The nose of a quadcopter frame needs a guard underneath, to meet gravel and walls before the floor plate does. We build 5,000 frames a year.

Datum: midway between two M3 button screws at (±15, 0), y forward. The screws come up through the guard and the 2.5 mm floor plate into posts; their heads are 5.7 mm across and 1.65 mm high. The floor plate's front edge reaches y = 13. Two camera plates have tabs in slots through the floor at (±10.75, 4.5), each 2 x 3.6 mm; close those slots from below. The floor's underside stands 9.5 mm above the ground, and at least 4 mm must remain under the screw heads. Our shop routs laminates other than carbon and glass fibre.

Ground clearance limits the thickness: 9.5 − 1.65 − 4 leaves 3.85 mm. I take 3 mm phenolic laminate, which leaves 4.85 mm under the heads. That serves only a frame that stays on the ground: frames for flight are cut from carbon-epoxy alone, so their guards must be cut outside our shop, from 3 mm carbon-epoxy to the same outline.

The plate is about 38 mm wide and its front corners reach roughly 2 mm ahead of the floor plate, so a low obstacle meets them before that plate. One window in the middle saves mass. It stays within 7.5 mm of the centre line, so solid material lies under both tabs, which begin 9.75 mm out. The screws only fasten here, so they get 3.2 mm clearance holes. Drilling, window and outline are routed from one face, with a 0.3 mm bevel on the outer rim that ends up facing the ground.

CAD program (CadQuery, mm):

```python
"""Chin plate, drawn upside down: z = 0 lies against the floor plate, and +z points to the ground."""

import cadquery as cq

DOUBLER_T = 3  # thickness
EDGE_BREAK = 0.3  # cut on the face that lies up on the router; tumbling breaks the other edges
CORNER_R = 0.8  # smallest inside radius
M3_CLEAR = 3.2
NOSE_X = 15
CHIN_HALF = [(0, 12.5, 20), (6, 11.5, 1.5), (8, 15.5, 1.5), (17, 10.5, 14), (19.5, -2, 3), (13.5, -7.5, 3), (0, -2, 2)]
CHIN_WINDOW_HALF = [(0, 9, 8), (5, 7.5, 3.5), (7.5, 0, CORNER_R), (0, 1, 10)]


def rounded(corners):
    """A solid, DOUBLER_T thick, from corners (x, y, radius)."""
    body = cq.Workplane("XY").polyline([c[:2] for c in corners]).close().extrude(DOUBLER_T)
    for x, y, r in corners:
        corner = cq.selectors.NearestToPointSelector((x, y, DOUBLER_T / 2))
        body = body.edges("|Z").edges(corner).fillet(r)
    return body


def whole(half):
    """The corners of a half, and their mirror image across the centre line."""
    return half + [(-x, y, r) for x, y, r in reversed(half) if x]


def two(x, y):
    return [(x, y), (-x, y)]


def make_chin_plate():
    return (
        rounded(whole(CHIN_HALF))
        .faces(">Z")
        .chamfer(EDGE_BREAK)
        .cut(rounded(whole(CHIN_WINDOW_HALF)))
        .faces(">Z")
        .workplane(origin=(0, 0, 0))
        .pushPoints(two(NOSE_X, 0))
        .hole(M3_CLEAR)
    )


result = make_chin_plate()
```
